A loaded tray that is yanked open at 0.5 m/s has to be stopped softly: 1.05 J in each of its two slides, with the force kept under 600 N to spare the pressed steel stops. The spring element for this sits between the flat ends of two hard blocks, 20 mm apart and 15.4 x 6.9 mm in size, one of which slides toward the other. All of them lie in a steel channel. Measured from its floor, the channel is 18.6 mm wide at 1 mm up, necks to 15.9 mm at 4.2 mm, and has peg heads passing at 7.6 mm. The element is slid in from the end and must stay down in the channel by itself. It works indoors near grease; 40,000 a year are needed.

A steel spring would need seats and would rattle, so I mould a block of TPU, 90 Shore A. It is 20 mm long, 10 mm wide and 6.9 mm deep, with a slot along it that leaves 2 mm walls.

That leaves about 65 mm² of section. With a modulus near 25 MPa, the stiffness is 25 x 65 / 20, or about 80 N/mm. Taking 1.05 J then squeezes it by 5.1 mm and peaks at about 410 N, well under the 600 N. Rubber-like plastics scatter, so this is to be tested.

Squeezed by a quarter of its length, it must bulge. The 10 mm width leaves about 3 mm on each side at the channel's neck, and the slot gives room inside. Thin beads, 18.2 mm wide over both, run under the neck and keep it down. Draft of 0.5 degree runs from the middle toward both ends, so the mould parts there.

The model, in CadQuery:

```python
"""Buffer. The channel's floor is at x = 12, and height above it runs toward -x; y runs along the channel, from the buffer's middle."""

import cadquery as cq

SLIDE_W = 13
STRIP_T = 1
BLOCK_U = 5
BLOCK_PLAY = 0.1
BUFFER_L, BUFFER_W, BUFFER_WALL = 20, 10, 2  # TPU of 90 Shore A, about 80 N/mm
BEAD, BEAD_U = (18.2, 1.4), 11
DRAFT = 0.5
length = BUFFER_L
width = BUFFER_W
wall = BUFFER_WALL

depth = SLIDE_W - STRIP_T - BLOCK_PLAY - BLOCK_U
body = (
    cq.Workplane("XZ")
    .center(BLOCK_U + depth / 2, 0)
    .rect(depth, width)
    .extrude(length / 2, taper=DRAFT)
)
bead = (
    cq.Workplane("XZ")
    .center(BEAD_U, 0)
    .slot2D(*BEAD, angle=90)
    .extrude(length / 2, taper=DRAFT)
)
opening = (
    cq.Workplane("XZ")
    .center(BLOCK_U + depth / 2, 0)
    .slot2D(width - 2 * wall, depth - 2 * wall, angle=90)
    .extrude(length / 2, taper=-DRAFT)
)
block = body.union(bead).cut(opening)

result = block.mirror("XZ", union=True)
```
